This part hangs the camera gimbal on the drone's payload rails. The crew must be able to fit and remove the gimbal without tools, and to set the part anywhere along the rails with a key.

Datum: the gimbal's vertical axis and the top of its 54 mm flange.
- **Rails:** two, 12 mm in diameter, running fore and aft 77.5 mm to each side, axes 5 mm up.
- **Gimbal head:** a 33.95 mm spigot with two opposite lugs, each 10 mm wide, 41.8 mm across both. Their undersides are 18 mm up and they are 4 mm thick. In use they point fore and aft.
- **Locking points on the spigot, 7 mm up:** an M3 thread in front and a 3.2 mm hole behind, for a sprung pin with an M6 × 0.75 body.

The load is 64 N in flight and 191 N at a hard landing. 50 a year.

A quarter-turn bayonet uses the lugs as they are. The head rises through a 34 mm bore with its lugs sideways, through two 11 mm holes. It then turns 90° along tracks 10.4 mm wide, cut 5 mm deep into the top, until the lugs lie fore and aft on the track floor. They carry the load; the pin behind only stops the turn, and a screw in front draws out the play.

I mill it from 6061-T6. The web is 10 mm thick, pocketed from below to a 2.5 mm skin, with full depth round the bore.

Each end has a 12.05 mm reamed bore, 24 mm long, for its rail. A 1.5 mm slit opens it inward, and two M3 screws from below draw it shut. The slits are cut last, so the bores stay round while they are reamed.

CAD program (CadQuery, mm):

```python
"""Bridge. z is up from the ground, on the gimbal's axis: the top of the gimbal's flange is at z = 437. The front is toward -y."""

import math

import cadquery as cq

PITCH = {2: 0.4, 2.5: 0.45, 3: 0.5, 4: 0.7, 5: 0.8, 8: 1.25}  # ISO metric coarse
CLEAR = {2: 2.4, 2.5: 2.9, 3: 3.4, 4: 4.5, 5: 5.5}  # ISO 273 medium
LEAD_IN = 0.5
PLUNGER_THREAD = 6
RAIL_X = 77.5
RAIL_Z = 442
RAIL_D = 12
CLAMP_FROM = 63
CLAMP_R = 8.5
RAIL_BORE, RAIL_SCREW_X, RAIL_LUG_Z, RAIL_SCREW_PITCH = RAIL_D + 0.05, 66.5, 436.75, 12  # slit clamps, each drawn shut from below
BRIDGE_TOP, BRIDGE_WEB, BRIDGE_END_W = 460, 10, 24
DRIVE_L = 41
PAN_Z = 391
HEAD_FLANGE = 5
HEAD_D = 34
LUG_W = 10
LUG_SPAN = 42
LUG_Z = 23
LUG_R, LUG_WAY, LUG_HOLE = (LUG_SPAN - LUG_W) / 2, LUG_W + 0.4, LUG_W + 1
HEAD_Z = PAN_Z + DRIVE_L
HEAD_LOCK_Z, HEAD_LOCK_Y = 444, -26
SLIT = 1.5


def drilled(spots, d, depth):
    """A hole down from each current location."""
    return spots.circle(d / 2).extrude(-depth)


def tapped(spots, size, depth):
    """A blind thread down from each current location; its core hole goes three pitches further."""
    core = drilled(spots, size - PITCH[size], depth + 3 * PITCH[size])
    return drilled(spots, size, depth).union(core)


def facing_down(z):
    """A plane at height z whose normal points along -z."""
    return cq.Plane(origin=(0, 0, z), xDir=(1, 0, 0), normal=(0, 0, -1))


def mirrored(half):
    """Corners (x, y) on the +y side, followed by their mirror images."""
    return half + [(x, -y) for x, y in reversed(half)]


def sided(half):
    """Corners (x, y) on the +x side, followed by their mirror images."""
    return half + [(-x, y) for x, y in reversed(half)]


def fourfold(quarter):
    """Corners (x, y) from +x round to +y, mirrored into all four quarters."""
    return mirrored(sided(quarter))


end, under, web = RAIL_X + CLAMP_R + 0.5, HEAD_Z + HEAD_FLANGE + 0.1, BRIDGE_TOP - BRIDGE_WEB

plan = fourfold([(end, BRIDGE_END_W / 2), (CLAMP_FROM - 2, BRIDGE_END_W / 2), (12, -HEAD_LOCK_Y)])
bridge = (
    cq.Workplane("XY", origin=(0, 0, web))
    .polyline(plan)
    .close()
    .extrude(BRIDGE_WEB)
    .edges("|Z")
    .edges(cq.selectors.BoxSelector((-CLAMP_FROM, -30, web), (CLAMP_FROM, 30, BRIDGE_TOP)))
    .fillet(15)
    .edges("|Z and (<X or >X)")
    .fillet(3)
)

bridge = bridge.union(
    cq.Workplane("XY", origin=(0, 0, under))
    .rect(-2 * HEAD_LOCK_Y - 4, -2 * HEAD_LOCK_Y)
    .extrude(web - under)
    .edges("|Z")
    .fillet(20)
)

for inner, z in ((RAIL_X - 7, RAIL_Z - CLAMP_R), (CLAMP_FROM, RAIL_LUG_Z)):  # the clamps and their lugs
    bridge = bridge.union(
        cq.Workplane("XY", origin=(0, 0, z))
        .rarray(end + inner, 1, 2, 1)
        .rect(end - inner, BRIDGE_END_W)
        .extrude(web - z)
        .edges("|Z")
        .fillet(3)
    )

# lightening pockets
pocket = (
    cq.Workplane("XY", origin=(0, 0, web))
    .polyline(mirrored([(CLAMP_FROM - 2, 9.5), (26.5, 19)]))
    .close()
    .extrude(BRIDGE_WEB - 2.5)
    .edges("|Z")
    .fillet(5.5)
)
bridge = bridge.cut(pocket).cut(pocket.mirror("YZ"))

bridge = bridge.copyWorkplane(cq.Workplane(facing_down(under))).cskHole(HEAD_D, HEAD_D + 2 * LEAD_IN, 90)

# the lugs come up here, and turn on their tracks to a stop
lugs = cq.Workplane("XY", origin=(0, 0, BRIDGE_TOP)).rarray(2 * LUG_R, 1, 2, 1)
bridge = bridge.cut(drilled(lugs, LUG_HOLE, BRIDGE_TOP - under))
r_in, r_out, diagonal = LUG_R - LUG_WAY / 2, LUG_R + LUG_WAY / 2, math.sqrt(0.5)
for s in (1, -1):
    bridge = bridge.cut(
        cq.Workplane("XY", origin=(0, 0, HEAD_Z + LUG_Z))
        .moveTo(s * r_out, 0)
        .threePointArc((s * r_out * diagonal, s * r_out * diagonal), (0, s * r_out))
        .threePointArc((-s * LUG_WAY / 2, s * LUG_R), (0, s * r_in))
        .threePointArc((s * r_in * diagonal, s * r_in * diagonal), (s * r_in, 0))
        .threePointArc((s * LUG_R, -s * LUG_WAY / 2), (s * r_out, 0))
        .close()
        .extrude(BRIDGE_TOP - HEAD_Z - LUG_Z)
    )

bridge = bridge.cut(
    cq.Workplane("XZ", origin=(0, 0, RAIL_Z))
    .rarray(2 * RAIL_X, 1, 2, 1)
    .circle(RAIL_BORE / 2)
    .extrude(BRIDGE_END_W / 2, both=True)
)

screws = cq.Workplane(facing_down(RAIL_LUG_Z)).rarray(2 * RAIL_SCREW_X, RAIL_SCREW_PITCH, 2, 2)
bridge = bridge.cut(tapped(screws, 3, 13)).cut(drilled(screws, CLEAR[3], RAIL_Z - RAIL_LUG_Z))

# Opens the rails' bores toward the middle.
bridge = bridge.cut(
    cq.Workplane("XY", origin=(0, 0, RAIL_Z))
    .rarray(RAIL_X + CLAMP_FROM, 1, 2, 1)
    .box(RAIL_X - CLAMP_FROM, BRIDGE_END_W, SLIT)
)

for s, d in ((1, CLEAR[3]), (-1, PLUNGER_THREAD)):  # lever screw in front, sprung catch behind
    bridge = bridge.cut(
        cq.Workplane("XZ", origin=(0, 0, HEAD_LOCK_Z)).circle(d / 2).extrude(-s * HEAD_LOCK_Y)
    )

result = bridge
```
